A sealed pump housing stands over a base plate in a humid incubator. This part closes it from below and must come off for service. Datum: centre of the housing's underside, mm.

- Housing: 226 x 65, walls 4 thick, with round bosses of R5.5 about each screw.
- M3 screws enter from below at (±109, ±28.5) and (±37, ±28.5). The outer four also pass through the base; the inner four hold this part alone, heads flush.
- The seal must run inside all screws, on a 1.5 mm O-ring cord.
- Connectors inside hang 1 below the housing's underside.
- Four insulating spacers, 10 across, stand under the outer screws and enter this part by 1.
- The base is 6 below the datum. At least 2 of air must stay free.
- Room beyond the housing: 4 at the rear, 5 at the ends.
- 100 a year.

Between the housing and the 2 mm air gap there are 4 mm. That is enough for a groove and a pocket. The groove is 1.15 deep, which squeezes the 1.5 cord by 23% and leaves 2.85 of metal, or 1.85 over the spacer seats. It follows the middle of the wall and bends inward round each boss, 0.8 from the screw hole.

Inside that line the tray is pocketed to a 2 mm floor, which clears the connectors by 1. Fences 1.5 high locate the housing with 0.3 play. They are open at the corners, so the housing's corners meet no cutter radius. Two notches in the front edge let a blade prise the sealed joint apart.

Spacer seats, 10.2 across and 1 deep, lie under the outer holes. The inner four are countersunk. 6061 plate is milled from both sides in two set-ups, then anodised.

The model, in build123d:

```python
"""Tray. Origin: the middle of its underside, 4 below the datum; the housing stands at Z = 4."""

from build123d import *

SIDES = (-1, 1)
CLEAR = {2: 2.4, 2.5: 2.9, 3: 3.4}  # clearance holes
SINK_D = {2: 4.6, 3: 6.8}  # countersinks for ISO 10642
LEAD = 0.3  # lead-in on bores and spigots
BASE_T = 4
FOOT_H = 3
FOOT_SINK = 1
BASE_Z = FOOT_H - FOOT_SINK
BASE_TOP = BASE_Z + BASE_T
AIR_GAP, SPACER_D, SPACER_SINK, SPACER_PLAY = 2, 10, 1, 0.2  # four insulating spacers locate the block and hold it off the base
BLOCK_L = 226
BLOCK_REAR = 222
HOUSING_FRONT = 157
HOUSING_Z = 12
HOUSING_W = BLOCK_REAR - HOUSING_FRONT
WALL = 4
POCKET_R = 6.5
PAIR_PITCH = 74
BOSS_R = 5.5
BOSS_Y = HOUSING_W / 2 - WALL
LONG_SCREW_AT = [(s * (BLOCK_L / 2 - WALL), t * BOSS_Y) for s in SIDES for t in SIDES]
SHORT_SCREW_AT = [(s * PAIR_PITCH / 2, t * BOSS_Y) for s in SIDES for t in SIDES]
TRAY_BORDER, TRAY_H, TRAY_FLOOR, TRAY_PLAY, TRAY_R, TRAY_CORNER = 3, 5.5, 2, 0.3, 2, 4
TRAY_Z = BASE_TOP + AIR_GAP
TRAY_SEAT = HOUSING_Z - TRAY_Z
NOTCH_W, NOTCH_IN, NOTCH_R, NOTCH_Z = 12, 3.3, 2.2, 2
RING_GROOVE_W = 2
RING_GROOVE_DEEP = 1.15


def at_height(points, z, y=0):
    return [(px, py + y, z) for px, py in points]


def from_below(points, z, y=0):
    return [Location(p, (180, 0, 0)) for p in at_height(points, z, y)]


def countersunk(deep, d=3):
    CounterSinkHole(CLEAR[d] / 2, SINK_D[d] / 2, deep, 90)


def cavity_outline():
    """The dry room for the motors, with eight screw bosses in its walls."""
    with BuildSketch() as room:
        Rectangle(BLOCK_L - 2 * WALL, HOUSING_W - 2 * WALL)
        with Locations(*LONG_SCREW_AT, *SHORT_SCREW_AT):
            Circle(BOSS_R, mode=Mode.SUBTRACT)
        fillet(room.vertices(), POCKET_R)
    return room.sketch


def seal_line(outward=0):
    """The middle of the housing's wall, inside all screws."""
    return cavity_outline().face().outer_wire().offset_2d(WALL / 2 + outward)


room = cavity_outline()
groove = Face(seal_line(RING_GROOVE_W / 2), [seal_line(-RING_GROOVE_W / 2)])
with BuildPart() as tray:
    with BuildSketch():
        RectangleRounded(BLOCK_L + 2 * TRAY_BORDER, HOUSING_W + 2 * TRAY_BORDER, TRAY_R)
    extrude(amount=TRAY_H)
    with BuildSketch(Plane.XY.offset(TRAY_SEAT)):  # four fences round the housing, open at the corners
        Rectangle(BLOCK_L + 2 * TRAY_PLAY, HOUSING_W + 2 * TRAY_PLAY)
        with GridLocations(BLOCK_L, HOUSING_W, 2, 2):
            Rectangle(2 * TRAY_CORNER, 2 * TRAY_CORNER)
    extrude(amount=TRAY_H, mode=Mode.SUBTRACT)
    with BuildSketch(Plane.XY.offset(NOTCH_Z)):  # notches to prise the housing off
        with Locations(*[(s * PAIR_PITCH / 2, -HOUSING_W / 2 - TRAY_BORDER) for s in SIDES]):
            RectangleRounded(NOTCH_W, 2 * NOTCH_IN, NOTCH_R)
    extrude(amount=TRAY_H, mode=Mode.SUBTRACT)
    extrude(room.moved(Pos(0, 0, TRAY_FLOOR)), amount=TRAY_H, mode=Mode.SUBTRACT)
    extrude(groove.moved(Pos(0, 0, TRAY_SEAT)), amount=RING_GROOVE_DEEP, dir=(0, 0, -1), mode=Mode.SUBTRACT)
    with Locations(*LONG_SCREW_AT):
        Hole(CLEAR[3] / 2)
    with Locations(*from_below(LONG_SCREW_AT, 0)):
        Hole((SPACER_D + SPACER_PLAY) / 2, SPACER_SINK)
    chamfer(tray.faces().sort_by(Axis.Z)[0].inner_wires().edges(), LEAD)
    with Locations(*from_below(SHORT_SCREW_AT, 0)):
        countersunk(TRAY_H)

result = tray.part
```
